The right drive wheel of a floor-cleaning robot sits on a sprung swing arm. This part ties the arm to the robot's floor panel. Datum: floor under the robot's middle; x right, y forward, z up, in mm.

- Panel top at z 14, 2 thick, with 3.2 holes at (146.3, -18), (146.3, 40), (114, -42.3), (99.2, 66.5), (106, -42) and (99.7, 60); reached from below.
- Arm pivot: 4 x 45 pin along x at y 60, z 20; arm barrel from x 104.8 to 138.3.
- Wheel: radius 34, 18 wide, centred at (115, 0, 34) when up; drops 28.6.
- Motor: 24.4 diameter at y 57, z 39, reaching in to x 88.
- Spring: 6 diameter at x 135, z 65, rear end at y -29.5, pulling 11 N forward.
- Arm's lug: top at z 55, y -5 to 11, x 138.3 to 140.3; pushes up with 10 N.
- Arm's stop pin: 4 diameter at y 17.5, z 37, out to x 143.3; sinks with the arm.
- Ceiling at z 73.
- 100,000 a year.

The part must hold pivot, spring and upper stop in one piece, so that one tool sets their positions. An ABS moulding shaped as a hood over the wheel does this. Its roof is 2 mm thick and clears the raised tyre by 1.5 mm; its sides are about 2.3 mm.

The pivot pin sits in eyes on both sides of the arm's barrel, so it is not loaded as a cantilever. The bores are 3.96 mm for a press fit, and the inner one is closed, which stops the pin. One slide forms both.

A step inside the outer wall comes down to z 55 and meets the lug. The spring lies in a slot open to the top, with a bar for its hook, so it goes in last. The inner side is cut away for the motor, and the outer wall is notched for the stop pin.

Two 3 mm pegs locate the part in the panel; four bosses take thread-forming screws from below.

CAD program (build123d, mm):

```python
"""Right wheel carrier."""

import math
from build123d import *

DRAFT, WALL = 0.6, 2
BIG = {"d": 2.9, "boss": 3.2, "pilot": 1.15, "clear": 1.6}  # thread-forming screws; radii of boss and holes
UNDER = 12
FLOOR = 14
PIVOT = (60, 20)
ARM_X = 125
LID_X = 138.3
BARREL_X, CARRIER_X, CARRIER_Y, CARRIER_TOP = (104.8, LID_X), (102, 143.5), (-39.5, 65), 71.5
PIVOT_PIN = 45
PIVOT_EYE = 4.5
ARM_LUG, STOP_PEG, STOP_PEG_R = (-5, 11, 51, 55), (17.5, 37), 2  # the lug carries the robot; the peg holds the dropped arm
SPRING_X, SPRING_Z, SPRING_Y = 135, 65, (-29.5, 49.3)
CARRIER_SCREWS, CARRIER_PEGS = ((146.3, -18), (146.3, 40), (114, -42.3), (99.2, 66.5)), ((106, -42), (99.7, 60))
POST = 22


def polar(r, angle, centre=(0, 0)):
    return centre[0] + r * math.cos(math.radians(angle)), centre[1] + r * math.sin(math.radians(angle))


def disc(r, *spots):
    with BuildSketch() as s:
        with Locations(*(spots or [(0, 0)])):
            Circle(r)
    return s.sketch


def rect(x0, x1, y0, y1, r=0):
    with BuildSketch() as s:
        with Locations(((x0 + x1) / 2, (y0 + y1) / 2)):
            RectangleRounded(abs(x1 - x0), abs(y1 - y0), r) if r else Rectangle(abs(x1 - x0), abs(y1 - y0))
    return s.sketch


def outline(*points):
    """A closed outline. A point (x, y, "arc") lies on the arc from the point before it to the one after."""
    runs = zip(points, points[1:] + points[:1], points[2:] + points[:2])
    edges = [Edge.make_three_point_arc(a, b[:2], c) if len(b) == 3 else Edge.make_line(a, b) for a, b, c in runs if len(a) == 2]
    with BuildSketch() as s:
        make_face(edges)
    return s.sketch


def hull(a, ra, b, rb):
    """Two circles and their tangents."""
    way = math.degrees(math.atan2(b[1] - a[1], b[0] - a[0]))
    off = math.degrees(math.acos((ra - rb) / math.dist(a, b)))
    return outline(polar(ra, way + off, a), (*polar(ra, way + 180, a), "arc"), polar(ra, way - off, a),
                   polar(rb, way - off, b), (*polar(rb, way, b), "arc"), polar(rb, way + off, b))


def merged(sketches):
    first, *rest = sketches
    return first + rest if rest else first


PLANES = {"X": Plane.YZ, "Y": Plane.XZ, "Z": Plane.XY}
WAYS = {"X": Vector(1, 0, 0), "Y": Vector(0, 1, 0), "Z": Vector(0, 0, 1)}
CORED = []  # each pocket with the side that it opens to: the way its steel leaves the mould


def prism(sketch, start, end, draft=DRAFT, along="Z"):
    """The sketch extruded from start to end along an axis, narrowing toward the end."""
    way, origin = WAYS[along] * math.copysign(1, end - start), WAYS[along] * start
    solids = extrude(Pos(origin) * (PLANES[along] * sketch), abs(end - start), dir=way, mode=Mode.PRIVATE).solids()
    if draft:
        solids = [s.draft([f for f in s.faces() if abs(f.normal_at().dot(way)) < 0.5], Plane(origin, z_dir=way), draft) for s in solids]
    return Part(solids)


def core_out(room, opens):
    add(room, mode=Mode.SUBTRACT)
    CORED.append((opens, room))


def pad(sketch, start, end, draft=DRAFT, along="Z"):
    add(prism(sketch, start, end, draft, along))


def pocket(sketch, start, end, draft=DRAFT, along="Z", opens=None):
    core_out(prism(sketch, start, end, draft, along), opens or ("+" if start > end else "-") + along)


def bores(spots, r, mouth, floor, along="Z", lead=0.4):
    """Straight seats with a lead-in."""
    pocket(disc(r, *spots), mouth, floor, 0, along)
    pocket(disc(r + lead, *spots), mouth, mouth + math.copysign(lead + 0.1, floor - mouth), 45, along)


(x0, x1), (y0, y1), ceiling = CARRIER_X, CARRIER_Y, CARRIER_TOP - WALL
plan = lambda t, front: outline((x0 + t, y0 + t), (x1 - 8, y0 + t), (*polar(8 - t, -45, (x1 - 8, y0 + 8)), "arc"), (x1 - t, y0 + 8), (x1 - t, front), (x0 + t, front))
eye, pin_end, eyes = PIVOT[1] + PIVOT_EYE, x1 - PIVOT_PIN, (PIVOT[0] - PIVOT_EYE, PIVOT[0] + PIVOT_EYE)
with BuildPart() as p:
    pad(plan(0, y1), FLOOR, CARRIER_TOP)
    pocket(outline((30, CARRIER_TOP), (y1 - 2, eye), (y1 + 1, eye - 5), (y1 + 1, CARRIER_TOP)), x0, x1, 0, "X", "+Z")
    pocket(outline((30, CARRIER_TOP), (33, POST - 0.5), (52, POST - 0.5), (56, eye), (y1, eye), (y1, CARRIER_TOP)), x0, ARM_X, 0, "X", "+Z")
    ties = ((x1 - 2, CARRIER_SCREWS[0][1]), (x1 - 2, CARRIER_SCREWS[1][1]), (CARRIER_SCREWS[2][0], y0 + 2), (x0 + 1.4, y1 - 1))
    pad(merged([hull(spot, BIG["boss"], tie, r) for spot, tie, r in zip(CARRIER_SCREWS, ties, (3.1, 3.1, 3.1, 1.6))]), FLOOR, POST + 1.5)
    pad(rect(pin_end - 1.5, x0 + 1, *eyes), FLOOR, eye)
    pad(hull(CARRIER_PEGS[0], 2.4, (CARRIER_PEGS[0][0], y0 + 1), 2.4), FLOOR, FLOOR + 2.5, 0)
    pad(disc(BIG["clear"] - 0.1, *CARRIER_PEGS), FLOOR, UNDER + 0.2, 10)
    pocket(plan(2.3, y1 + 2) - rect(BARREL_X[1] + 0.35, x1, eyes[0], y1 + 3), FLOOR, ceiling)
    pocket(rect(LID_X - 1, x1 - 1.9, eyes[0] - 1, y1), CARRIER_TOP, eye + 1)
    pocket(disc(BIG["pilot"], *CARRIER_SCREWS), FLOOR, POST + 1.5)
    pocket(rect(x1 - 4, x1 + 2, STOP_PEG[0] - 6.5, STOP_PEG[0] + 4), FLOOR, STOP_PEG[1] + STOP_PEG_R + 1)
    # a step in the outer wall stands on the arm's lug
    pad(rect(LID_X + 0.2, x1 - 1.5, ARM_LUG[0] - 1, ARM_LUG[1] + 1), ceiling, ARM_LUG[3])
    pocket(rect(LID_X + 2.3, x1 + 1, ARM_LUG[0] + 1, ARM_LUG[1] - 1), CARRIER_TOP, ARM_LUG[3] + 3)
    # slot for the spring, with the bar that takes its hook
    pad(rect(SPRING_X - 6, SPRING_X + 6.5, y0 + 4.5, SPRING_Y[0]) + rect(SPRING_X - 6, SPRING_X + 2, y0 + 1.5, SPRING_Y[0]), ceiling, SPRING_Z - 1.5)
    pocket(rect(SPRING_X - 3.8, SPRING_X + 3.8, y0 + 4, 36), CARRIER_TOP, SPRING_Z + 1.5)
    pocket(rect(SPRING_X - 2, SPRING_X + 2, y0 + 4.2, SPRING_Y[0] - 3), SPRING_Z + 1.5, SPRING_Z - 1.5, 0)
    bores([PIVOT], 1.98, x1 + 0.1, pin_end, "X", 0.6)

result = p.part
```
